- Closes the gear room of a small servo, holds the upper ends of its shafts and mounts the whole servo on a panel.
- Datum: centre of the servo's base, z up; axes at x = 0.
- Panel face: z = 28.7, opening 42 x 21.5 mm, four fixings on 50.3 (y) x 10 mm, in 4.5 mm rubber grommets.
- Case below: 41.3 x 20.7 mm at z = 28.7, with 1.6 mm dowels at (-8.4, 3.3) and (8.4, -15.2), rising from z = 29.2 to 31. A lip 0.65 mm inside its outline also rises to z = 29.2.
- Screws into that case: six, 1.6 x 14 mm with heads 3.04 mm across, at x = -7.9 and 7.9, y = 18.2, 0.7 and -18.2.
- Output: y = 10.35, ball bearing 6 x 10 x 3 with its underside at z = 38.3. An arm turns above z = 42.8.
- Pins, 1.5 mm: y = -0.75, top z = 39.5; y = -9.3, top z = 39.9. Their gears end at z = 36.0 (in a dish 5.2 mm wide, whose rim reaches 37.4) and 37.75, and need 0.35 mm of float.
- The gear on the first pin is 13.6 mm across. The output's gear is 17.7 mm across and reaches z = 33.5.
- Stall loads: 77 N on the bearing, 60 N on the first pin.
- Indoor use, 200,000 needed yearly.

Panel, bearing and pins all load this cover, so the ears are part of it: 2.5 mm thick, with their underside on the parting plane. It is moulded in ABS, and the holes open to the ear tips through 2.7 mm slots.

The bearing top lies at z = 41.3, above the 40.2 mm roof. A boss 13.2 mm across and 2.2 mm high makes room for it and still clears the arm by 0.4 mm. A rib 0.9 mm high does the same for the pin sockets. The first pin's socket sees 60 N over about 1.5 x 2.65 mm, or 15 MPa.

One dowel enters a round socket and the other a slot, so spacing errors cannot jam the cover. The outer pin's socket is slotted for the same reason.

Two of the six screws pass 8.0 mm from the first pin. A full column there would touch the gear, so the screws run in channels open toward it.

The part in build123d (millimetres):

```python
"""Gear cover."""

import math
from collections import namedtuple
from build123d import *

CASE_L, CASE_W, CASE_H = 41.3, 20.7, 40.2
CORNER_R, EDGE_R = 2, 0.3
DRAFT, STEP_DRAFT = 0.5, 3  # the case is widest at the upper seam
UPPER_SEAM = 28.7
WALL = 1.1
TOP_WALL = 1.2
SKIRT = 0.5
LIP_H = 0.5
UPPER_SEAT = UPPER_SEAM + LIP_H
CEILING = CASE_H - TOP_WALL
LEAD_IN = 0.3  # chamfer on seats and spigots
SLOPE_Y, SLOPE_END_Z = -12.4, 35
SLOPE = math.degrees(math.atan2(CASE_H - SLOPE_END_Z, CASE_L / 2 + SLOPE_Y))
SLOPE_PLANE = Plane((0, SLOPE_Y, CASE_H), x_dir=(1, 0, 0), z_dir=(0, -math.sin(math.radians(SLOPE)), math.cos(math.radians(SLOPE))))
BOSS_D, BOSS_H, BOSS_EDGE_R, SHAFT_HOLE = 13.2, 2.2, 0.6, 6.6
RIB_W, RIB_H, RIB_END_Y, RIB_BOSS_D, FOOT_R = 2.8, 0.9, -11.1, 5.4, 0.4
MOUNT_L, MOUNT_W, MOUNT_HOLE, MOUNT_SLOT = 50.3, 10, 4.5, 2.7
EAR_L, EAR_W, EAR_T, EAR_R, EAR_EDGE_R = 56, 19.6, 2.5, 0.8, 0.2
EAR_RIB_L, EAR_RIB_W, EAR_RIB_H = 50.2, 2, 0.7
SCREW_X, SCREW_Y, MIDDLE_SCREW_Y = 7.9, 18.2, 0.7
RECESS_D, TOP_SCREW_Z, SLOPE_SCREW_Z = 3.2, 38.8, 34.6
SCREW_CLEAR = 1.75
COLUMN_R, MIDDLE_COLUMN_R, COLLAR_D, COLLAR_T = 1.9, 1.5, 5, 0.8
CHANNEL_X = 7.35
CHANNEL_W = 2
CHANNEL_RIB_T = 1
TOP_SCREWS = [(sx * SCREW_X, y, z) for y, z in ((SCREW_Y, TOP_SCREW_Z), (MIDDLE_SCREW_Y, TOP_SCREW_Z), (-SCREW_Y, SLOPE_SCREW_Z)) for sx in (-1, 1)]
DOWEL_D, DOWEL_H, DOWEL_PLAY, DOWEL_SLOT, DOWEL_WALL = 1.6, 1.8, 0.07, 0.4, 0.95
DOWEL_CORE_D, DOWEL_CORE_H = 1.3, 6  # their columns are cored out, above and below
ROUND_DOWEL, SLOT_DOWEL = (-8.4, 3.3), (8.4, -15.2)
DOWELS = [ROUND_DOWEL, SLOT_DOWEL]
Stage = namedtuple("Stage", "module pinion wheel pressure_angle shift pinion_addendum wheel_addendum clearance backlash")
STAGE_3 = Stage(0.45, 9, 29, 20, 0.4, 1.3, 0.65, 0.25, 0.07)
STAGE_4 = Stage(0.6, 9, 28, 25, 0.05, 1.1, 0.75, 0.25, 0.07)


def centres(stage):
    return stage.module * (stage.pinion + stage.wheel) / 2


OUTPUT_Y = 10.35
MIDDLE_Y = OUTPUT_Y - centres(STAGE_4)
OUTER_Y = MIDDLE_Y - centres(STAGE_3)
MIDDLE_PIN_L = 18
OUTER_PIN_L = 14
PIN_SLIP = 1.53
PIN_BOSS_D = 3.2
MIDDLE_PIN_Z, OUTER_PIN_Z = 21.5, 25.9
MIDDLE_PIN_TOP, OUTER_PIN_TOP = MIDDLE_PIN_Z + MIDDLE_PIN_L, OUTER_PIN_Z + OUTER_PIN_L
SOCKET_SPARE, SOCKET_SLOT = 0.25, 0.16
END_PLAY, WHEEL_GAP = 0.35, 0.6  # each gear floats by the first; wheels that overlap stand the second apart
FIRST_Z = 23.2
FIRST_FACE = 1.1
SECOND_FACE = 2
THIRD_FACE = 3.3
THIRD_DISH_H = 1.4
OUTPUT_FACE = 6
SECOND_Z = FIRST_Z + FIRST_FACE + WHEEL_GAP
THIRD_Z = SECOND_Z + SECOND_FACE + WHEEL_GAP
THIRD_PINION_FACE = OUTPUT_FACE + WHEEL_GAP
THIRD_H = THIRD_PINION_FACE + THIRD_FACE
SECOND_H = THIRD_Z + THIRD_H + END_PLAY - SECOND_Z
MIDDLE_SOCKET_Z, OUTER_SOCKET_Z = THIRD_Z + THIRD_H - THIRD_DISH_H + END_PLAY, SECOND_Z + SECOND_H + END_PLAY
UPPER_BEARING = (6, 10, 3)
RING_T = 0.6
UPPER_BEARING_Z = 38.3
BEARING_PRESS = 0.04
UPPER_RELIEF = 0.2
FILM_R = 0.5
LABEL_W, LABEL_H, LABEL_DOWN_SLOPE, LABEL_RECESS, LABEL_MARGIN = 10.8, 6.6, 4.9, 0.15, 0.15
ON_BASE = (Align.CENTER, Align.CENTER, Align.MIN)
FROM_TOP = (Align.CENTER, Align.CENTER, Align.MAX)


def level(z):
    return Plane.XY.offset(z)


def lean(z):
    """How far the draft has taken the case's wall in at this height."""
    return abs(z - UPPER_SEAM) * math.tan(math.radians(DRAFT))


def drafted(plan, start, end, angle=DRAFT):
    """A plan drawn from one height to another, narrowing by the draft."""
    with BuildPart() as body:
        extrude(level(start) * plan, amount=abs(end - start), dir=(0, 0, end - start))
        sides = [f for f in body.faces() if f.bounding_box().size.Z > 0.01]
        draft(sides, level(start), math.copysign(angle, end - start))
    return body.part


def case_plan(z, inset=0):
    """The case's outline at a height, or so far inside it."""
    step = lean(z) + inset
    with BuildSketch() as plan:
        RectangleRounded(CASE_W - 2 * step, CASE_L - 2 * step, CORNER_R - step)
    return plan.sketch


def room_plan(z, middle=None):
    """The room inside the walls at a seam, less the corner columns. In the gear room the dowels have columns too, and the middle screws a "column", or a "channel" that is open toward the gears."""
    reach = 2 * WALL
    with BuildSketch() as plan:
        add(case_plan(z, WALL))
        with GridLocations(2 * SCREW_X + reach, 2 * SCREW_Y + reach, 2, 2):
            RectangleRounded(2 * COLUMN_R + reach, 2 * COLUMN_R + reach, COLUMN_R, mode=Mode.SUBTRACT)
        if middle:
            for (x, y), slot in ((ROUND_DOWEL, 0), (SLOT_DOWEL, DOWEL_SLOT)):
                with Locations((x + math.copysign(reach / 2, x), y)):
                    SlotCenterToCenter(reach, DOWEL_D + slot + 2 * DOWEL_WALL, mode=Mode.SUBTRACT)
        with Locations((0, MIDDLE_SCREW_Y)):
            if middle == "column":
                with GridLocations(2 * SCREW_X + reach, 0, 2, 1):
                    SlotCenterToCenter(reach, 2 * MIDDLE_COLUMN_R, mode=Mode.SUBTRACT)
            if middle == "channel":
                with GridLocations(2 * (CHANNEL_X + reach), CHANNEL_W + CHANNEL_RIB_T, 2, 2):
                    RectangleRounded(2 * reach, CHANNEL_RIB_T, EDGE_R, mode=Mode.SUBTRACT)
    return plan.sketch


def mouth(d, size=LEAD_IN, down=False, mode=Mode.SUBTRACT):
    """The lead-in of a hole that runs up (or down) from the present places."""
    if down:
        Cone(d / 2, d / 2 + size, size, align=FROM_TOP, mode=mode)
    else:
        Cone(d / 2 + size, d / 2, size, align=ON_BASE, mode=mode)


def cored_hole(d, depth, down=False, mode=Mode.SUBTRACT):
    """A hole that runs up (or down) from the present places, with draft: d is its width at the far end."""
    wide = d / 2 + depth * math.tan(math.radians(DRAFT + 0.1))
    if down:
        Cone(d / 2, wide, depth, align=FROM_TOP, mode=mode)
    else:
        Cone(wide, d / 2, depth, align=ON_BASE, mode=mode)


def cover_room():
    """The gear room under the cover, around its screw collars, pin bosses and bearing ring."""
    with BuildPart() as room:
        add(drafted(room_plan(UPPER_SEAM, "channel"), UPPER_SEAT, CEILING))
        split(bisect_by=SLOPE_PLANE.offset(-TOP_WALL), keep=Keep.BOTTOM)
        with Locations(*[(x, y, z - COLLAR_T) for x, y, z in TOP_SCREWS]):
            Cone(COLLAR_D / 2, COLLAR_D / 2 + 0.1, 5, align=ON_BASE, mode=Mode.SUBTRACT)
        with Locations((0, MIDDLE_Y, MIDDLE_SOCKET_Z), (0, OUTER_Y, OUTER_SOCKET_Z)):
            Cone(PIN_BOSS_D / 2 + 0.2, PIN_BOSS_D / 2 + 0.3, 3, align=ON_BASE, mode=Mode.SUBTRACT)
        with Locations((0, OUTPUT_Y, UPPER_BEARING_Z)):
            Cylinder(UPPER_BEARING[1] / 2 + TOP_WALL, 2, align=ON_BASE, mode=Mode.SUBTRACT)
    return room.part


def ears():
    """Both ears as one plate, each with two open holes and a rib."""
    with BuildPart() as plate:
        with BuildSketch(level(UPPER_SEAM)):
            RectangleRounded(EAR_W, EAR_L, EAR_R)
            with GridLocations(MOUNT_W, MOUNT_L, 2, 2):
                Circle(MOUNT_HOLE / 2, mode=Mode.SUBTRACT)
            with GridLocations(MOUNT_W, EAR_L, 2, 2):
                Rectangle(MOUNT_SLOT, EAR_L - MOUNT_L, mode=Mode.SUBTRACT)
        extrude(amount=EAR_T, taper=2 * DRAFT)
        fillet(plate.edges().group_by(Axis.Z)[-1], EAR_EDGE_R)
        with BuildSketch(level(UPPER_SEAM + EAR_T)):
            SlotOverall(EAR_RIB_L, EAR_RIB_W, rotation=90)
        extrude(amount=EAR_RIB_H, taper=10)
        fillet(plate.edges().group_by(Axis.Z)[-1], EDGE_R)
        fillet(plate.faces().filter_by(Plane.XY).sort_by(Axis.Z)[1].inner_wires().edges(), EDGE_R)
    return plate.part


pocket_d, pocket_top = UPPER_BEARING[1] - BEARING_PRESS, UPPER_BEARING_Z + UPPER_BEARING[2]
with BuildPart() as cover:
    add(drafted(case_plan(UPPER_SEAM), UPPER_SEAM, CASE_H))
    split(bisect_by=SLOPE_PLANE, keep=Keep.BOTTOM)
    fillet([e for e in cover.edges() if e.bounding_box().min.Z > UPPER_SEAM + 1], EDGE_R)
    add(ears())
    # the rib that backs the pin sockets, and the output boss, both blended into the top
    with BuildSketch(mode=Mode.PRIVATE) as rib:
        with Locations((0, (OUTPUT_Y + RIB_END_Y) / 2)):
            SlotOverall(OUTPUT_Y - RIB_END_Y, RIB_W, rotation=90)
        with Locations((0, MIDDLE_Y)):
            Circle(RIB_BOSS_D / 2)
        fillet(rib.vertices().filter_by(lambda v: abs(v.X) < RIB_W / 2 + 0.01 and abs(v.Y - MIDDLE_Y) < RIB_BOSS_D / 2), 1.5 * FOOT_R)
    add(drafted(rib.sketch, CASE_H, CASE_H + RIB_H, STEP_DRAFT))
    fillet(cover.edges().group_by(Axis.Z)[-1], EDGE_R)
    fillet(cover.faces().filter_by(Plane.XY).sort_by(Axis.Z)[-2].inner_wires().edges(), FOOT_R)
    with BuildSketch(Plane.XZ.offset(-OUTPUT_Y)) as boss:
        foot_r, top_r, sunk = BOSS_D / 2, BOSS_D / 2 - BOSS_H * math.tan(math.radians(STEP_DRAFT)), CASE_H - TOP_WALL
        Polygon((0, sunk), (foot_r + 2 * FOOT_R, sunk), (foot_r + 2 * FOOT_R, CASE_H), (foot_r, CASE_H), (top_r, CASE_H + BOSS_H), (0, CASE_H + BOSS_H), align=None)
        fillet(boss.vertices().sort_by_distance((foot_r, CASE_H))[0], FOOT_R)
        fillet(boss.vertices().sort_by_distance((top_r, CASE_H + BOSS_H))[0], BOSS_EDGE_R)
    revolve(axis=Axis((0, OUTPUT_Y, 0), (0, 0, 1)))
    # recess for the label
    with BuildSketch(SLOPE_PLANE.offset(-LABEL_RECESS)):
        with Locations((0, -LABEL_DOWN_SLOPE)):
            RectangleRounded(LABEL_W + 2 * LABEL_MARGIN, LABEL_H + 2 * LABEL_MARGIN, FILM_R + LABEL_MARGIN)
    extrude(amount=1, dir=(0, 0, 1), mode=Mode.SUBTRACT)
    # rebate for the lip, and the gear room
    with BuildSketch(level(UPPER_SEAM)):
        add(case_plan(UPPER_SEAM, SKIRT))
    extrude(amount=LIP_H, mode=Mode.SUBTRACT)
    add(cover_room(), mode=Mode.SUBTRACT)
    # bearing pocket, relieved so that only the outer ring bears
    with Locations((0, OUTPUT_Y, UPPER_BEARING_Z)):
        Cylinder(pocket_d / 2, pocket_top - UPPER_BEARING_Z, align=ON_BASE, mode=Mode.SUBTRACT)
        Cylinder(UPPER_BEARING[1] / 2 - RING_T, pocket_top + UPPER_RELIEF - UPPER_BEARING_Z, align=ON_BASE, mode=Mode.SUBTRACT)
        Cylinder(SHAFT_HOLE / 2, CASE_H + BOSS_H - UPPER_BEARING_Z, align=ON_BASE, mode=Mode.SUBTRACT)
        mouth(pocket_d)
    # blind sockets that draw in the pins' free ends and shut them in; the outer one is slotted inward, away from the side that the teeth press it to
    with Locations((0, MIDDLE_Y, MIDDLE_SOCKET_Z)):
        Cylinder(PIN_SLIP / 2, MIDDLE_PIN_TOP + SOCKET_SPARE - MIDDLE_SOCKET_Z, align=ON_BASE, mode=Mode.SUBTRACT)
        mouth(PIN_SLIP)
    with BuildSketch(level(OUTER_SOCKET_Z)):
        with Locations((0, OUTER_Y + SOCKET_SLOT / 2)):
            SlotCenterToCenter(SOCKET_SLOT, PIN_SLIP, rotation=90)
    extrude(amount=OUTER_PIN_TOP + SOCKET_SPARE - OUTER_SOCKET_Z, mode=Mode.SUBTRACT)
    with Locations((0, OUTER_Y + SOCKET_SLOT / 2, OUTER_SOCKET_Z)):
        mouth(PIN_SLIP - 2 * SOCKET_SLOT, LEAD_IN + SOCKET_SLOT)
    # socket and slot for the dowels
    with BuildSketch(level(UPPER_SEAT)):
        with Locations(ROUND_DOWEL):
            Circle((DOWEL_D + DOWEL_PLAY) / 2)
        with Locations(SLOT_DOWEL):
            SlotCenterToCenter(DOWEL_SLOT, DOWEL_D + DOWEL_PLAY, rotation=Vector(1, 0).get_signed_angle(Vector(SLOT_DOWEL) - Vector(ROUND_DOWEL), Vector(0, 0, 1)))
    extrude(amount=DOWEL_H + SOCKET_SPARE, mode=Mode.SUBTRACT)
    with Locations(*[(x, y, UPPER_SEAT) for x, y in DOWELS]):
        cored_hole(DOWEL_CORE_D, DOWEL_CORE_H)
    # screw holes
    with Locations(*TOP_SCREWS):
        Cone(RECESS_D / 2, RECESS_D / 2 + 0.05, 4, align=ON_BASE, mode=Mode.SUBTRACT)
    for x, y, z in TOP_SCREWS:
        with Locations((x, y, UPPER_SEAT)):
            cored_hole(SCREW_CLEAR, z - UPPER_SEAT)

result = cover.part
```
